A mower's forward camera, about 1 kg with its housing, stands on a fork that grips a slanting square bar of 30 mm, and this is one of the fork's two sides. Measured from the M8 bolt that passes through both sides and the bar, the housing's floor lies 138 mm out, resting on a welded cross-piece of 30 x 46 x 10 mm between the sides. The camera's tilt is set by turning the fork on the bar before the bolt is tightened, and it must not slip under jolts of 5 g; 200 a year, used outdoors.

Only friction holds the tilt, so the foot is made large. At 5 g the camera pulls with 49 N some 184 mm from the bolt, which is 9 N m. If the bolt clamps with 8 kN, two faces at a friction of 0.2 and a mean radius of 20 mm hold about 64 N m. A round foot of 70 mm gives that contact at any angle.

Above it a straight strip 52 mm wide runs up to 138 mm. It is 3 mm wider than the cross-piece at each edge, which leaves a ledge for the weld.

The plate is 12 mm thick, so it stays stiff sideways over that length. Aluminium 5052 welds well and doesn't rust. Outline and 8.5 mm bolt hole are laser-cut together, and the same flat piece serves both sides of the fork.

CAD program (CadQuery, mm):

```python
"""Front camera cheek."""

import cadquery as cq

BAR_HOLE = 8.5
FRONT_CAMERA_RISE = 138
KNUCKLE_D = 70
KNUCKLE_T = 12

BRIDGE_L = 52
rise = FRONT_CAMERA_RISE

bridge = (
    cq.Workplane("XY")
    .center(0, rise / 2)
    .rect(BRIDGE_L, rise)
    .extrude(KNUCKLE_T)
    .edges("|Z and >Y")
    .fillet(3)
)

result = (
    cq.Workplane("XY")
    .circle(KNUCKLE_D / 2)
    .extrude(KNUCKLE_T)
    .union(bridge)
    .cut(cq.Workplane("XY").circle(BAR_HOLE / 2).extrude(KNUCKLE_T))
)
```
